When a robot door opens, the guest sees this wall round the two load bays. x is from the centreline, y rearwards from the axle, z up from the floor.

It screws to two shelf flanges with faces at y 220.5 and M4 threads at x ±110, z 262.5 and 616.5. It carries two plastic tubs, centred at z 403.5 and 757.5, with screws at ±176, ±123 from each centre, and light-curtain strips with M3 screws at ±185, ±80. Each bay needs an opening of 348 by 236.

A steel door yoke slides past outside. Its inner faces are at y 229 and x ±228, joined by 45 degree facets from (228, 199) to (198, 229). Rail carriages fill the space ahead of y 143.5 at the sides. Deck and head plate are at z 252 and 904. A foam apron at z 266 presses on its rear face. Soup, cleaning cloths. 2,000 a year.

One sheet can close the whole rear, and guests should see no joints, so I cut it from 1.5 mm 5052 aluminium by laser, bend it and powder coat it white. It runs from z 256 to 899, low enough for the foam apron to press on.

The outer face is at y 222, 7 mm inside the yoke. Square corners at the sides would stand in the yoke's path, so each side is bent twice, with a 45 degree facet 28 mm deep, which keeps more than 6 mm from the yoke's own facet. The returns at x ±224 stiffen the edges and stop at y 160, clear of the carriages.

The openings have 24 mm corner radii. That leaves sheet round the tub screws at the corners, while the curtain screws sit 11 mm outside the edge. All screws go in from the rear.

The model, in build123d:

```python
"""Fascia."""

from build123d import *

SIDES = (-1, 1)
CORNERS = ((-1, -1), (1, -1), (-1, 1), (1, 1))
CLEAR = {2: 2.4, 3: 3.4, 4: 4.5, 5: 5.5, 6: 6.6, 8: 9, 10: 11}
FASCIA_X, FASCIA_Y, FASCIA_CUT, FASCIA_END = 224, 222, 28, 160
SHELF_Z = (275.5, 629.5)
LINER, LINER_R, LINER_SCREWS = (356, 256, 380), 28, [(sx * 176, sz * 123) for sx, sz in CORNERS]
MOUTH = (348, 236)
CURTAIN_X = 185
CURTAIN_SCREWS = [(sx * CURTAIN_X, sz * 80) for sx, sz in CORNERS]
FASCIA_T, FASCIA_Z, FASCIA_SCREW_X = 1.5, (256, 899), 110
MOUTH_Y = FASCIA_Y - FASCIA_T


def discs(plane, points, d, depth, mode=Mode.ADD):
    """Round pads that rise from a plane, or go behind it if depth is negative."""
    with BuildSketch(plane) as s:
        with Locations(*points):
            Circle(d / 2)
    extrude(s.sketch, amount=depth, mode=mode)


def holes(plane, points, d, depth):
    """Holes that go in behind a plane."""
    discs(plane, points, d, -depth, Mode.SUBTRACT)


def rounded(plane, w, h, r=0, at=(0, 0)):
    """A rectangle with round corners, or an oblong."""
    with BuildSketch(plane) as s:
        with Locations(at):
            if not r:
                Rectangle(w, h)
            elif 2 * r < min(w, h):
                RectangleRounded(w, h, r)
            else:
                SlotOverall(max(w, h), min(w, h), rotation=0 if w > h else 90)
    return s.sketch


def strip(plane, points, t, width, inner=1):
    """Sheet that is bent along a middle line; inner is the bend radius in thicknesses."""
    spots = [Vector(*v) for v in points]
    ways = [(b - a).normalized() for a, b in zip(spots, spots[1:])]
    left, right, corners = [], [], []
    for spot, a, b in zip(spots, [ways[0], *ways], [*ways, ways[-1]]):
        aside = Vector(-a.Y - b.Y, a.X + b.X) * (t / 2 / (1 + a.dot(b)))
        left.append(spot + aside)
        right.append(spot - aside)
        if abs(turn := a.cross(b).Z) > 1e-6:
            corners += [(left[-1], t * (inner + (turn < 0))), (right[-1], t * (inner + (turn > 0)))]
    with BuildSketch(plane) as s:
        Polygon(*right, *left[::-1], align=None)
        for corner, r in corners:
            fillet(s.vertices().sort_by_distance(corner)[0], r)
    extrude(s.sketch, amount=width / 2, both=True)


def about(centre, points):
    return [(centre[0] + u, centre[1] + v) for u, v in points]


BAY_Z = [z + LINER[1] / 2 for z in SHELF_Z]

x, y, face = FASCIA_X - FASCIA_T / 2, FASCIA_Y - FASCIA_T / 2, Plane.XZ.offset(-MOUTH_Y)
half = [(x, FASCIA_END), (x, y - FASCIA_CUT), (x - FASCIA_CUT, y)]
with BuildPart() as p:
    strip(Plane.XY.offset(sum(FASCIA_Z) / 2), half + [(-u, v) for u, v in half[::-1]], FASCIA_T, FASCIA_Z[1] - FASCIA_Z[0])
    for z in BAY_Z:
        extrude(rounded(face, *MOUTH, LINER_R - 4, (0, z)), amount=-FASCIA_T, mode=Mode.SUBTRACT)
        holes(face, about((0, z), LINER_SCREWS + CURTAIN_SCREWS), CLEAR[3], FASCIA_T)
    holes(face, [(k * FASCIA_SCREW_X, z - 13) for z in SHELF_Z for k in SIDES], CLEAR[4], FASCIA_T)

result = p.part
```
